Each leg of the mower has a grease-filled bevel gearbox just above its tyre. This part closes the box at its outer end and carries the end bearing of the horizontal shaft.

Measure from the box's end face, along the shaft's axis. The box has a 67 mm bore and four M5 threads, 12 mm deep, on a 78 mm circle at 45° to the vertical. The bearing is 17 x 35 x 10. It lies inside the bore, from 7 to 17 mm behind the face, and the shaft ends flush with its outer side. The tyre's tread passes 62 mm below the axis.

With half the mower on one wheel, and its tyre about to slip, the gears load this bearing with 1.9 kN radially. Thrust goes to the other bearing. Mud, wet grass and pressure washing are normal. Yearly need: 1,200.

Bearing and box must share one axis, so a spigot of 66.95 mm centres the cap in the 67 mm bore. The bearing's seat is turned in the same chucking as the spigot. The seat is 34.99 mm, a light press, and 10 mm deep, so the ring is held over its full width. At 1.9 kN it sees about 5 MPa.

Behind the seat a 29 mm recess, 3 mm deep, keeps the inner ring and the shaft's end from rubbing. Solid metal 14 mm thick closes the outside, so there is no shaft seal to wash out. The joint between flange and box is another matter: metal on metal alone, it would let a pressure washer drive water into the grease. So a 2 mm bead of oil-resistant silicone sealant goes on the flange's inner face whenever the cap is fitted. It runs between the spigot and the screw holes, where the face is 2.8 mm wide, and so it also stops water that creeps in along the screws.

The flange is 10 mm thick and 89 mm across. It stays 17.5 mm above the tread. Four 5.5 mm holes match the threads.

6061 aluminium is strong enough at this load and keeps the leg light. Powder coating protects the outside, with the fits masked.

CAD program (CadQuery, mm):

```python
"""Head cap. The origin is where the box's two shafts cross. z runs along the horizontal shaft into the box, whose end face is at z = -52."""

import math
import cadquery as cq

CLEAR = {3: 3.4, 4: 4.5, 5: 5.5, 6: 6.6, 8: 9, 10: 11, 12: 13.5}
BEARINGS = {6003: (17, 35, 10), 6006: (30, 55, 13), 6203: (17, 40, 12), 6204: (20, 47, 14), 6205: (25, 52, 15), 6206: (30, 62, 16), 6903: (17, 30, 7)}
M7 = 0.01
HEAD_SIDE = 90
HEAD_NOSE = -52
HEAD_BORE = 67
CAP_PCD = 78


def sin(angle):
    return math.sin(math.radians(angle))


def cos(angle):
    return math.cos(math.radians(angle))


def polar(r, angle):
    return r * cos(angle), r * sin(angle)


def circle_of(pcd, count, start=0):
    return [polar(pcd / 2, start + 360 * k / count) for k in range(count)]


def disc(diameter, z0, z1):
    return cq.Workplane("XY", origin=(0, 0, z0)).circle(diameter / 2).extrude(z1 - z0)


CAP_SEAT = HEAD_NOSE + 7
CAP_SPIGOT = CAP_SEAT + BEARINGS[6003][2]
CAP_SCREWS = circle_of(CAP_PCD, 4, 45)
CAP_FACE = HEAD_NOSE - 10

# At each fitting, the flange's inner face (z = HEAD_NOSE) gets a 2 mm bead of silicone sealant between spigot and screw holes
flange = disc(HEAD_SIDE - 1, CAP_FACE, HEAD_NOSE).edges("<Z").chamfer(0.6).edges(">Z").chamfer(0.5)
spigot = disc(HEAD_BORE - 0.05, HEAD_NOSE, CAP_SPIGOT).edges(">Z").chamfer(1)
screw_holes = (
    cq.Workplane("XY", origin=(0, 0, CAP_FACE))
    .pushPoints(CAP_SCREWS)
    .circle(CLEAR[5] / 2)
    .extrude(HEAD_NOSE - CAP_FACE)
)

cap = (
    flange.union(spigot)
    .cut(disc(35 - M7, CAP_SEAT, CAP_SPIGOT))
    .cut(disc(29, CAP_SEAT - 3, CAP_SEAT))
    .faces(">Z")
    .edges(cq.selectors.RadiusNthSelector(0))
    .chamfer(0.5)
    .cut(screw_holes)
)

result = cap
```
